A robot's elbow has a service opening at the back, through which a fitter reaches a motor and its belt, and this part closes it. The opening is 128 mm wide and 158 mm high in a flat milled face, with corners of 54 mm at the top and 8 mm at the bottom. From the middle of its lower edge, six M5 threads lie 72 mm to each side at heights of 11 and 91 mm, and 47 mm to each side at 154 mm. Nothing inside passes the face. The cover must stand knocks from workpieces and welding spatter, keep out a 1 mm wire, and come off often; 400 a year.

Spatter and knocks speak against thin plastic, and 400 a year don't pay for a die. A sand-cast dish in A356 needs only a simple pattern, and milling the joint face and screw seats finishes it before paint.

The outline runs 16 mm outside the opening all round, so it is 160 × 190 mm and covers the threads. The dish is 18 mm high with a 4 mm roof, which makes it much stiffer than a flat sheet. Its sides lean in by 3 mm and leave the sand easily. A rim 6 mm wide bears on the elbow.

Each screw clamps just 6 mm of metal, at the bottom of a notch 12 mm wide that runs out through the side. The heads sit below the top, a hex key reaches them straight, and dirt can be brushed out through the side. Inside, a boss round each notch keeps the wall closed.

The model, in CadQuery:

```python
"""Rear cover. The joint face is at z = 0, y points up, and the origin lies 44 mm below the middle of the opening's lower edge."""

import math
import cadquery as cq

REAR_H = 18
COVER_WALL = 4
RIM = 6
NOTCH = 12
HEAD = 6  # the level at which the screws' heads bear
CLEAR = 5.5
REAR_BOLTS = [(72, 55), (72, 135), (47, 198), (-47, 198), (-72, 135), (-72, 55)]


def rear_outline(inset=0, z=0):
    w, low, high = 80 - inset, 28 + inset, 218 - inset
    return (
        cq.Sketch()
        .polygon([(-w, low), (w, low), (w, high), (-w, high), (-w, low)])
        .vertices("<Y")
        .fillet(24 - inset)
        .reset()
        .vertices(">Y")
        .fillet(70 - inset)
        .reset()
        .moved(cq.Location((0, 0, z)))
    )


def cover_body():
    return (
        cq.Workplane("XY")
        .placeSketch(rear_outline(), rear_outline(0.2, HEAD - 0.5), rear_outline(3, REAR_H))
        .loft(ruled=True)
    )


def cover_room():
    room = (
        cq.Workplane("XY")
        .placeSketch(
            rear_outline(RIM),
            rear_outline(RIM, HEAD - 1),
            rear_outline(COVER_WALL + 4, REAR_H - COVER_WALL),
        )
        .loft(ruled=True)
        .faces(">Z")
        .edges()
        .fillet(3)
    )
    room = room.union(cq.Workplane("XY").placeSketch(rear_outline(RIM)).extrude(-5))
    for x, y in REAR_BOLTS:
        boss = cq.Solid.makeCone(NOTCH / 2 + 3.5, NOTCH / 2 + 4.5, REAR_H + 5, cq.Vector(x, y, -5))
        room = room.cut(cq.Workplane(obj=boss))
    return room


dish = cover_body().cut(cover_room())

# Each notch runs from its screw to a point outside the rim, square to the outline
for x, y in REAR_BOLTS:
    way = math.atan2(max(y - 148, 0), x - math.copysign(10, x))
    notch = (
        cq.Workplane("XY", origin=(x + 8 * math.cos(way), y + 8 * math.sin(way), HEAD))
        .slot2D(16 + NOTCH, NOTCH, math.degrees(way))
        .extrude(REAR_H)
    )
    dish = dish.cut(notch)

dish = dish.cut(cq.Workplane("XY").pushPoints(REAR_BOLTS).circle(CLEAR / 2).extrude(HEAD))

result = dish
```
